Each arm motor on our washdown robot lies in a tilted box of 2 mm stainless sheet. Condensation and stray wash water gather in the box's lowest corner, and this part lets them out. Customers may want to screw on a drain line, M10 × 1, or leave the drain open.

The sheet has a 13 mm round hole for it. The hole's centre is 7 mm from where the sheet starts to bend into the corner, which has an outside radius of 13 mm, so keep the foot on the outside within 20 mm diameter. Nothing may stand up inside the box, or water will stay behind it. The only load is the hand-tightening of a fitting. Mild detergent reaches it daily. We need 450 a year.

Two millimetres of sheet hold only two turns of an M10 × 1 thread, so the boss adds depth: 5 mm outside plus the sheet's own 2 mm gives seven turns.

It is turned from stainless 304 bar, the same family as the sheet, and welded in from outside. A 12.75 mm spigot drops into the 13 mm hole and centres it. The spigot is exactly 2 mm long, so it ends flush with the inside of the box and water meets no step. A 0.3 mm chamfer leads it in.

The foot is 16 mm across. That gives the weld a shoulder and reaches only 1 mm past the start of the bend, where the sheet has fallen away by about 0.04 mm. The thread is cut after welding, since the heat would distort it: the wall round it is only 1.4 mm in the spigot.

The model, in build123d:

```python
"""Drain boss. Flush with the inside of the motor's box, here called the cover; open, and tapped for a drain line."""

from build123d import *

DRAIN_THREAD = 10
COVER_T = 2
DRAIN_BOSS_D = 16
DRAIN_BOSS_H = 5
DRAIN_BOSS_HOLE = 13
SPIGOT_PLAY = 0.25
BUSH_EDGE = 0.3


def outline(*corners):
    """A face with straight sides; a corner (x, y, r) is rounded to r."""
    with BuildSketch() as face:
        Polygon(*[c[:2] for c in corners], align=None)
        for x, y, *radius in corners:
            if radius:
                fillet(face.vertices().sort_by_distance((x, y, 0))[0], radius[0])
    return face.sketch


def lathe_section(*points):
    """Half section (radius, z) of a round piece, ready to revolve about z."""
    return Plane.XZ * outline(*points)


r, bore, spigot = DRAIN_BOSS_D / 2, DRAIN_THREAD / 2, (DRAIN_BOSS_HOLE - SPIGOT_PLAY) / 2
with BuildPart() as boss:
    revolve(lathe_section((bore, -DRAIN_BOSS_H), (r, -DRAIN_BOSS_H), (r, 0), (spigot, 0),
                          (spigot, COVER_T - BUSH_EDGE), (spigot - BUSH_EDGE, COVER_T), (bore, COVER_T)), Axis.Z)

result = boss.part
```
